A planet wheel in an oil-filled gearbox needs an axle.

- The carrier has a blind hole for it, reamed to 9.98 mm and 32.2 mm deep. A window interrupts the hole from 5 to 23 mm below its mouth.
- In the window a needle cage 10 × 13 × 16 runs directly on the axle.
- The planet loads the axle with 2,500 N at peak, across its length.
- A bearing ring will later cover part of the mouth, so nothing may stand out.
- The axle must reach the hole's floor without trapped air, and a workshop must be able to draw it out from the mouth.
- 9,000 a year.

The needles need a hard, smooth track of 10 mm, and this also makes the pin 0.02 tight in its hole. It is turned from 16MnCr5, with the track case-hardened and ground. A length of 32 leaves it 0.2 below the mouth when it touches the floor.

A 4.2 mm bore runs right through. It lets the air out of the blind hole and is also the core hole for an M5 thread, which takes a puller. The thread is 5 mm long and ends at about the window's edge, before the needles begin. It stays soft, so that it won't chip.

The bore costs little strength. Taken as a point load over 25 mm between the middles of its seats, 2,500 N gives 15.6 N m, or 164 MPa on the hollow section. Chamfers of 0.5 lead the pin in.

The model, in OpenSCAD:

```openscad
// Planet pin. The bore vents the blind hole; the thread at z = 0 takes a puller.

$fn = 96;

LEAD_IN = 0.5;
CORE = 4.2;  // M5
NEEDLES = [10, 13, 16];  // K 10 x 13 x 16
PIN_D = NEEDLES[0];
PIN_L = 32;
PIN_THREAD = 5;
THREAD_D = 5;
eps = 0.01;

module chamfered_cylinder(r, h, c) {
    rotate_extrude()
        polygon([
            [0, 0], [r - c, 0], [r, c],
            [r, h - c], [r - c, h], [0, h]
        ]);
}

module pin() {
    difference() {
        chamfered_cylinder(PIN_D / 2, PIN_L, LEAD_IN);
        translate([0, 0, -eps])
            cylinder(r = CORE / 2, h = PIN_L + 2 * eps);
        translate([0, 0, -eps])
            cylinder(r = THREAD_D / 2, h = PIN_THREAD + eps);
    }
}

pin();
```
